Between two neighbouring cells of a flow battery, this layer holds one zinc electrode on each face and keeps the two apart electrically; four are needed a year. About the stack's axis it meets a 14 mm guide tube in a 25 mm liquid manifold, eight M3 screws at radius 54 mm (22.5° + 45° steps), and a membrane on each face, pressed by O-rings at radii 14.1 to 16.1 and 44.4 to 46.4 mm. Each electrode is a felt 80 mm outside, 35 mm inside and 1.5 mm thick at 0.2 MPa, on a 0.2 mm collector whose 5 mm tab reaches radius 65 mm, at 135° above and 315° below. Zinc bromide solution (0.1 S/cm) must reach each felt from the manifold and leave at the rim, through at least 2000 ohm each way; the room is 6 mm high and 60 mm in radius.

Long, thin liquid paths must pass under O-rings without breaking the sealing faces. That means closed ducts inside a thin plate, which resin printing makes in one piece. It is printed on edge, so no support touches either face.

- Each duct is 2.2 × 1.3 mm. The feed winds 240° at radius 15 mm and the drain 90° at radius 43 mm. The shorter is about 68 mm: 0.068 / (10 × 2.86e-6) = 2400 ohm.
- A 1 mm land over the ducts backs the O-rings.
- Pockets 1.7 mm deep take felt and collector. Behind each lies a 0.6 mm channel, with two rows of 32 ribs that carry the collector.
- At 5.37 mm thick, a closed web of 0.77 mm remains between the two channels.
- The rim is cut back to radius 47.3 mm between ears for screws and tabs, which saves mass.
- Four spokes centre the frame on the tube and leave the manifold open.
- Each tab leaves through a slot under the O-ring, then an open trench that can be potted.

The part in CadQuery (millimetres):

```python
"""Flow frame. Holds the zinc sides of two mirrored cells; the web between them is closed, since they stand a cell's voltage apart."""

import math
import cadquery as cq

RUN = 0.3
STACK_D = 120
PITCH = 5.5
MEMBRANE = 0.127  # Nafion 115; the screws draw the frames onto it, and O-rings seal its bromine side
FRAME = PITCH - MEMBRANE
FELT_D, FELT_BORE = 80, 35
ZINC_FELT = 1.5
MESH_T = 0.2
ZINC_POCKET = ZINC_FELT + MESH_T
POCKET_PLAY = 0.2
FELT_GRIP = 0.15
TAB_R = 65
TAB_SLOT = 0.6
TAB_SLOT_W = 5.6
TRENCH_R = 48
TAB_UP, TAB_DOWN = 135, 315  # azimuth of the tab in pockets that open upward, and downward
TUBE_D = 14
MANIFOLD_D = 25
CHANNEL, RIBS, RIB_W, LAND = 0.6, 32, 0.8, 1  # ribs carry each zinc collector over a shallow channel; a land over the ducts backs the O-rings
RIB_SPANS = ((19.8, 27.5), (30, 37.5))  # radii; ring galleries lie between them
STRONG_RIB_W = 1.2
DUCT_W, FEED_R, FEED_ARC, DRAIN_R, DRAIN_ARC = 2.2, 15, (0, 240), 43, (45, 135)  # azimuths from the tab
SCREW_R, SCREW_CLEAR, SCREWS = 54, 3.4, [22.5 + 45 * k for k in range(8)]
WAIST_R, EAR_ROOT = 47.3, 3.5  # above it the rim is cut back between ears for the screws and the tabs
SCREW_EAR_W = 6.6
TAB_EAR_W = 12
SPOKES = 4


def radial_ribs(start, end, count, width, z, height):
    return (
        cq.Workplane(origin=(0, 0, z))
        .polarArray(start, 0, 360, count)
        .rect(end - start, width, centered=(False, True))
        .extrude(height)
    )


def polar(r, azimuth, along=0):
    """The point at a radius and azimuth, moved along the tangent there."""
    a = math.radians(azimuth)
    return (r * math.cos(a) - along * math.sin(a), r * math.sin(a) + along * math.cos(a))


def arc_slot(r, width, arc, z, height):
    (start, end), half = arc, width / 2
    middle = (start + end) / 2
    return (
        cq.Workplane(origin=(0, 0, z))
        .moveTo(*polar(r + half, start))
        .threePointArc(polar(r + half, middle), polar(r + half, end))
        .threePointArc(polar(r, end, half), polar(r - half, end))
        .threePointArc(polar(r - half, middle), polar(r - half, start))
        .threePointArc(polar(r, start, -half), polar(r + half, start))
        .close()
        .extrude(height)
    )


POCKET_IN, POCKET_OUT = FELT_BORE / 2 - POCKET_PLAY, FELT_D / 2 - FELT_GRIP


def tab_slot(depth):
    """From the floor of a pocket under the O-ring's track, then an open trench to the rim, which is poured full round the tab."""
    outward = (False, True, False)
    slot = cq.Workplane(origin=(FELT_D / 2 - 1, 0, -depth)).box(TAB_R - FELT_D / 2, TAB_SLOT_W, TAB_SLOT, centered=outward)
    trench = cq.Workplane(origin=(TRENCH_R, 0, -depth)).box(TAB_R - TRENCH_R - 1, TAB_SLOT_W, depth, centered=outward)
    return slot.union(trench)


def duct(r, arc, r_in, r_out, z, height):
    """An arc of radius r, with a radial leg from r_in at its start and one to r_out at its end."""
    way = arc_slot(r, DUCT_W, arc, z, height)
    for end, azimuth in zip((r_in, r_out), arc):
        leg = (
            cq.Workplane(origin=(0, 0, z))
            .center((r + end) / 2, 0)
            .rect(abs(end - r), DUCT_W - 0.2)
            .extrude(height)
            .rotate((0, 0, 0), (0, 0, 1), azimuth)
        )
        way = way.union(leg)
    return way


def zinc_pocket():
    """What is cut from a face for a zinc electrode: its pocket, the channel behind it, and its long ducts from the manifold and to the rim."""
    floor = ZINC_POCKET + CHANNEL
    room = cq.Workplane(origin=(0, 0, -floor)).circle(POCKET_OUT).circle(POCKET_IN).extrude(floor)
    room = room.union(duct(FEED_R, FEED_ARC, MANIFOLD_D / 2 - 1, POCKET_IN + 1, -floor, floor - LAND))
    room = room.union(duct(DRAIN_R, DRAIN_ARC, POCKET_OUT - 1, WAIST_R + 2, -floor, floor - LAND))
    for start, end in RIB_SPANS:
        room = room.cut(radial_ribs(start, end, RIBS, RIB_W, -floor, CHANNEL))
    return room.union(tab_slot(ZINC_POCKET))


def is_ear_root(edge):
    """Where ears meet the waist; the circle's own start on the x axis is no corner."""
    c = edge.Center()
    return abs(math.hypot(c.x, c.y) - WAIST_R) < 0.01 and abs(c.y) > 0.01


def stack_body(bore):
    """A disc with an ear for each screw, and one for each row of tabs."""
    tab_ears = (
        cq.Workplane()
        .rect(STACK_D, TAB_EAR_W)
        .extrude(FRAME)
        .intersect(cq.Workplane().circle(STACK_D / 2).extrude(FRAME))
        .rotate((0, 0, 0), (0, 0, 1), TAB_UP)
    )
    screw_ears = (
        cq.Workplane()
        .polarArray(WAIST_R, SCREWS[0], 360, len(SCREWS))
        .slot2D(2 * (SCREW_R - WAIST_R) + SCREW_EAR_W, SCREW_EAR_W)
        .extrude(FRAME)
    )
    holes = (
        cq.Workplane()
        .circle(bore / 2)
        .extrude(FRAME)
        .polarArray(SCREW_R, SCREWS[0], 360, len(SCREWS))
        .circle(SCREW_CLEAR / 2)
        .extrude(FRAME)
    )
    return (
        cq.Workplane()
        .circle(WAIST_R)
        .extrude(FRAME)
        .union(tab_ears)
        .union(screw_ears)
        .edges("|Z")
        .filter(is_ear_root)
        .fillet(EAR_ROOT)
        .cut(holes)
    )


pocket = zinc_pocket()
upper = pocket.rotate((0, 0, 0), (0, 0, 1), TAB_UP).translate((0, 0, FRAME))
lower = pocket.rotate((0, 0, 0), (1, 0, 0), 180).rotate((0, 0, 0), (0, 0, 1), TAB_DOWN)

spoke_start = (TUBE_D + RUN) / 2
spokes = radial_ribs(spoke_start, spoke_start + (MANIFOLD_D - TUBE_D) / 2, SPOKES, STRONG_RIB_W, 0, FRAME)

result = stack_body(MANIFOLD_D).union(spokes).cut(upper).cut(lower)
```
